In a balanced arm support, a long M6 socket screw pulls the lever's tail down against a spring. This part hangs the screw in the lever and lets it stay upright while the lever rocks.

Requirements, from the rocking axis:
- The lever has a window 14 mm wide, open 14 mm to either side of the axis, with an 8.2 mm hole 5 mm deep in each cheek. Seen from above, the window's corners are rounded to 2 mm. The cheeks close round the part at assembly.
- The lever tilts from 32° down to 15° up.
- Screw head: 10 mm across, 6 mm high, turned from above with a 5 mm hexagon key while under load.
- Under the head lies a thrust ball bearing, 6 × 12 × 4.5 mm.
- Pull: up to 285 N. When the spring is slack, the screw must not climb out.
- 150 a year, indoors.

Stresses are low here, so printed PA12 will do. Two stubs of 7.8 mm, 5 mm long, turn in the lever's cheeks. Each takes 142 N about 2.7 mm out, which bends it with 8 MPa.

The body is 13.4 mm wide and 18 mm deep. Its lower corners are rounded to 6.5 mm: with the lever 32° down they reach 13.7 mm from the axis, just short of the window's end wall. The window's rounded corners ask for more: there side edges chamfered by only 0.4 mm, like the rest of the body's, would run 0.1 mm into the lever. So the side edges of the two lower corners have flat chamfers, 2 mm at their deepest, which leave 0.3 mm all round.

The thrust bearing slides in from the side through a slot and rests on a floor 6.5 mm thick. That floor sees 285 N on 79 mm², or 3.6 MPa. Above it a 10.6 mm bore takes the screw's head and leaves it open to the key.

A 2 mm cross hole holds a pin just above the head, 4.6 mm off centre. The pin overlaps the head's rim, so the screw can't climb out, and it clears the key.

The part in FreeCAD (millimetres):

```python
"""Trunnion."""

import FreeCAD as App
import Part
from FreeCAD import Vector

Y = Vector(0, 1, 0)
Z = Vector(0, 0, 1)
THRUST_D = 12
THRUST_H = 4.5
CLEAR = {2: 2.4, 3: 3.4, 4: 4.5, 5: 5.5, 6: 6.6, 8: 9}  # ISO 273 medium
STUB_D = 8
STUB_L = 5
TRUNNION_D, TRUNNION_W, TRUNNION_ENDS = 18, 13.4, (-16, 6)
TENSION_SEAT, KEEPER_AT, KEEPER_D = -5, (4.6, 2.2), 2  # a pin over the screw's head keeps it in the trunnion
LEVER_DOWN, CORNER_REACH, CORNER_CHAMFER = 32, 13.65, 2  # degrees; how far a lower corner then reaches along the window


def block(xs, ys, zs):
    return Part.makeBox(xs[1] - xs[0], ys[1] - ys[0], zs[1] - zs[0], Vector(xs[0], ys[0], zs[0]))


def across(width, middle=0.0):
    return middle - width / 2, middle + width / 2


r, (low, high) = TRUNNION_D / 2, TRUNNION_ENDS
part = block((-r, r), across(TRUNNION_W), (low, high))
for z, radius in ((low, 6.5), (high, r - 0.5)):
    corners = [e for e in part.Edges if abs(e.CenterOfMass.y) < 1e-4 and abs(e.CenterOfMass.z - z) < 1e-4]
    part = part.makeFillet(radius, corners)

stub = Part.makeCylinder((STUB_D - 0.2) / 2, TRUNNION_W + 2 * STUB_L, Vector(0, -TRUNNION_W / 2 - STUB_L, 0), Y)
part = part.fuse(stub).removeSplitter()
ends = [f for f in part.Faces if isinstance(f.Surface, Part.Plane) and abs(f.Surface.Axis.y) > 0.999]
part = part.makeChamfer(0.4, [e for f in ends for e in f.OuterWire.Edges])

# the lower corners pass the window's rounded corners
for a in (LEVER_DOWN, 180 - LEVER_DOWN):
    for s in (-1, 1):
        flat = App.Placement(Vector(), App.Rotation(Y, a)) * App.Placement(
            Vector(CORNER_REACH - CORNER_CHAMFER, s * TRUNNION_W / 2, 0), App.Rotation(Z, s * 45)
        )
        corner = block((0, TRUNNION_D), across(2 * TRUNNION_D), across(2 * TRUNNION_D))
        part = part.cut(corner.transformed(flat.toMatrix()))

seat = Vector(0, 0, TENSION_SEAT)
part = part.cut(Part.makeCylinder(CLEAR[6] / 2, TRUNNION_D, seat, Vector(0, 0, -1)))
part = part.cut(Part.makeCylinder(10.6 / 2, TRUNNION_D, seat, Z))
# the thrust bearing slides in from the side
part = part.cut(block(across(THRUST_D + 0.3), across(TRUNNION_W), (TENSION_SEAT - THRUST_H, TENSION_SEAT + 0.3)))
part = part.cut(Part.makeCylinder(KEEPER_D / 2, TRUNNION_W, Vector(KEEPER_AT[0], -TRUNNION_W / 2, KEEPER_AT[1]), Y))

result = part.removeSplitter()
Part.show(result)
```
